A drone's electronics must come out of the pod in one piece, through a hatch, and this tray carries them. Take x forward from the bulkhead behind it. Two rails support it from x 0 to 216, with inner edges at y ±86, and take screws of 2.9 mm at x 134 and 206, y ±95. A 136 x 70 board lies crosswise on M3 standoffs at x 56 and 116, y ±63. Adhesive pads hold an autopilot at x 206 and five smaller units, the farthest reaching x 291 and y 90. Everything weighs under half a kilogram, at up to 3 g. Frames leave 232 mm of width, the hatch opening 208. Sixty trays a year, in a dry bay.

Under 15 N at 3 g asks little strength, so flatness, low weight and a surface for adhesive pads decide. 4 mm plywood, laser-cut, gives all three.

The tray is 290 x 204. It starts 6 mm ahead of the bulkhead and ends 5 mm past the last unit. The width laps each rail by 16 mm, leaves 5 mm of wood outside the screw holes and clears the frames by 14 mm a side, but the hatch opening by only 2, so the tray can't grow wider. The front 80 mm overhangs the rails, which the light units there allow.

All eight holes are 3.4 mm: four for the standoffs, four for the rail screws. Under the board and just behind it, where nothing needs support, a 100 x 104 window with R15 corners removes about 28 g and still leaves 9 mm to the standoff holes. Corners are rounded to R6.

The part in CadQuery (millimetres):

```python
"""Avionics tray. The bulkhead's front face lies at x = 134, and the tray's underside on z = 0."""

import cadquery as cq

SIDES = (-1, 1)  # right, left
CLEAR = {3: 3.4, 4: 4.5, 5: 5.5, 6: 6.6}
TRAY_X, TRAY_HALF, TRAY_T = (140, 430), 102, 4
TRAY_SCREWS = [(x, y) for x in (268, 340) for y in (-95, 95)]
BOARD = (136, 70, 1.6)
BOARD_X = 220
BOARD_HOLES = [(x * (BOARD[0] / 2 - 5), y * (BOARD[1] / 2 - 5)) for x in SIDES for y in SIDES]

# The board lies crosswise, turned by 90 degrees
STANDOFFS = [(BOARD_X - y, x) for x, y in BOARD_HOLES]

outline = (
    cq.Workplane("XY")
    .center(sum(TRAY_X) / 2, 0)
    .rect(TRAY_X[1] - TRAY_X[0], 2 * TRAY_HALF)
    .extrude(TRAY_T)
    .edges("|Z")
    .fillet(6)
)
window = cq.Workplane("XY").center(BOARD_X - 15, 0).rect(100, 104).extrude(TRAY_T).edges("|Z").fillet(15)
holes = cq.Workplane("XY").pushPoints(STANDOFFS + TRAY_SCREWS).circle(CLEAR[3] / 2).extrude(TRAY_T)

result = outline.cut(window).cut(holes)
```
